Hoses on a cutting carriage must come off for service and seal again without new gaskets. We need the piece that draws each hose's end onto its fixed nipple.

- Nipple: M12 x 1 right-hand, 8 mm of thread below its mouth.
- Hose end: a cone that seats in the mouth. Behind it is a collar 10.5 mm in diameter, whose back lies 2.5 mm above the mouth, then a 7 mm stem. The hose's sleeve begins 8.5 mm above the mouth.
- The hose end must not turn while it is tightened.
- Connections stand 19 mm apart, centre to centre.
- Oxygen at 7 bar, tested at 10 bar; free of oil. Used in a hot, dirty place.
- Four per carriage, so 2,000 a year.

A loose nut pulls the cone in without turning the hose. I drill and tap it from C360 hexagon bar, then plate it and clean it for oxygen.

An 11 mm bore runs up to a shoulder 2.5 mm above the nipple's mouth, where it meets the back of the collar. The 7.2 mm hole beyond lets the stem turn freely. The thread is 9.4 mm long and covers all of the nipple's. The nut ends 4 mm below the hose's sleeve.

The spacing limits the hexagon. At 14.3 mm across flats the corners measure 16.5 mm, so neighbours clear by 2.5 mm even corner to corner. With 17 mm flats the corners would be 19.6 mm and could collide. The wall over the thread is still 1.1 mm at the flats. The test pressure pushes on the 9 mm seat with only 64 N.

The part in OpenSCAD (millimetres):

```openscad
// Union nut.

$fn = 96;

eps = 0.01;

UNION_FLATS = 14.287;

// draws cone into cone, metal on metal
bottom = -8.5;
top = 4.5;

// Holes, as diameter and depth
flat_d = 11; // square floor
flat_depth = 11;
drill_d = 7.2; // through
thread_d = 12; // threads stand at their major diameter
thread_depth = 9.4;

// The turned profile of a hexagon, as (radius, z) points, whose corners are chamfered at 30 degrees.
function hex_land(flats, z0, z1) =
    let (rise = 0.09 * flats * tan(30))
    [
        [0, z0],
        [0.98 * flats / 2, z0],
        [1.16 * flats / 2, z0 + rise],
        [1.16 * flats / 2, z1 - rise],
        [0.98 * flats / 2, z1],
        [0, z1]
    ];

module hexagon(flats) {
    circle(r = flats / 2 / cos(30), $fn = 6);
}

module blank() {
    intersection() {
        rotate_extrude()
            polygon(hex_land(UNION_FLATS, bottom, top));
        translate([0, 0, bottom - eps])
            linear_extrude(top - bottom + 2 * eps)
                hexagon(UNION_FLATS);
    }
}

module holes() {
    translate([0, 0, bottom - eps]) {
        cylinder(d = flat_d, h = flat_depth + eps);
        cylinder(d = drill_d, h = top - bottom + 2 * eps);
        cylinder(d = thread_d, h = thread_depth + eps);
    }
}

difference() {
    blank();
    holes();
}
```
